- Hangs one end of a small diaphragm pump from a level tube under an aircraft's spray tank; two of them carry the pump.
- Datum: the tube's axis, heights up, distances toward the nose, mm.
- Tube: 16 outside, 1 mm wall. Its ends are free until the frame round it is closed.
- Pump: two feet with 4.5 mm holes, centred 19 ahead of the tube and 47 behind it. Their flat tops lie at height -15, and M4 screws come up from below, reaching 6 into this part. The pump's flat base joins the feet at the same height, from 26 ahead of the tube to 54 behind it, and covers this part's underside. The feet for the two clamps are 44 apart along the tube.
- The tank's flat bottom lies at height 10.5.
- The pump weighs 0.49 kg: 14 N in a 3 g landing, nearly all of it on the clamp next to the pump's head, where the centre of mass lies, besides its vibration and 0.3 N m of torque.
- It must be adjustable along the tube to meet the feet.
- Spray and rinse water. Yearly need: 480.

The tube's ends are free during assembly, so a closed ring can slide on: simpler than a split clamp, and it can't fall off. The whole shape is one profile, laser-cut from 8 mm plate of 6061-T6. That thickness leaves 2 mm either side of an M4 thread.

The hole is 0.3 mm larger than the tube and cut 0.15 mm low, so the ring hangs on the tube's top without lifting the pump. Above the tube only 2.2 mm of metal remains, which keeps the ring at 10.2 mm, just under the tank. At 14 N that is ample; the set screw loads it far more, and sets the limit below.

Below is a foot 78 mm long and 7 mm thick, set 14 mm to the rear to reach both pump screws. A third M4 thread under the tube takes a set screw. Tightening it presses the ring against the tube, stops rocking and fixes the place along it. It gets 0.3 N m and no more: about 375 N, which stresses the ring's top to some 90 MPa, a third of its yield, and holds 0.9 N m by friction against the 0.5 N m of landing and motor. At 1 N m the ring would yield and the tube's thin wall dent. The pump's base covers this screw, so both clamps are first set with a drilled template of the pump's feet, open at the set screws, and tightened before the pump goes on. To reset a clamp, the pump must come off. The threads are made in a jig, and masked when the part is anodised.

CAD program (FreeCAD, mm):

```python
"""Pump clamp. It hangs on the cradle tube, and a set screw from below locks it there.

From the tube's axis x runs toward the nose and y up; z runs along the tube.
LEG_XY (the tube's distance behind the centre) and PUMP_AT count from the ground under the aircraft's centre.
"""

import FreeCAD as App
import Part
from FreeCAD import Vector

LEG_XY = 118
CRADLE_D = 16
PUMP_AT = (-8, -132, 174)  # on its shaft, where the motor meets the head
PUMP_FEET_Y = 33
SADDLE_T, SADDLE_R, SADDLE_FOOT, SADDLE_PLAY, SADDLE_END = 8, 10.2, 7, 0.3, 6
SADDLE_SHIFT = PUMP_AT[1] + LEG_XY
UP = Vector(0, 0, 1)


def rod(d, at, way, length):
    """A cylinder from a point along a direction: the room of a hole, or a boss."""
    return Part.makeCylinder(d / 2, length, at, way)


SADDLE_BOTTOM = -CRADLE_D / 2 - SADDLE_FOOT
SADDLE_TAPS = [SADDLE_SHIFT + s * PUMP_FEET_Y for s in (1, -1)]


def saddle_outline():
    half = PUMP_FEET_Y + SADDLE_END
    back, front = SADDLE_SHIFT - half, SADDLE_SHIFT + half
    foot_top = SADDLE_BOTTOM + SADDLE_FOOT
    start, end = Vector(-SADDLE_R, 0, 0), Vector(SADDLE_R, 0, 0)
    sides = Part.makePolygon([
        start,
        Vector(-SADDLE_R, foot_top, 0),
        Vector(back, foot_top, 0),
        Vector(back, SADDLE_BOTTOM, 0),
        Vector(front, SADDLE_BOTTOM, 0),
        Vector(front, foot_top, 0),
        Vector(SADDLE_R, foot_top, 0),
        end,
    ])
    crown = Part.Arc(end, Vector(0, SADDLE_R, 0), start).toShape()
    return Part.Face(Part.Wire(sides.Edges + [crown]))


outline = saddle_outline()
part = outline.extrude(UP * SADDLE_T)
part = part.cut(rod(CRADLE_D + SADDLE_PLAY, Vector(0, -SADDLE_PLAY / 2, 0), UP, SADDLE_T))
for x in [0, *SADDLE_TAPS]:
    part = part.cut(rod(4, Vector(x, SADDLE_BOTTOM, SADDLE_T / 2), Vector(0, 1, 0), SADDLE_FOOT + 1))

result = part
Part.show(result)
```
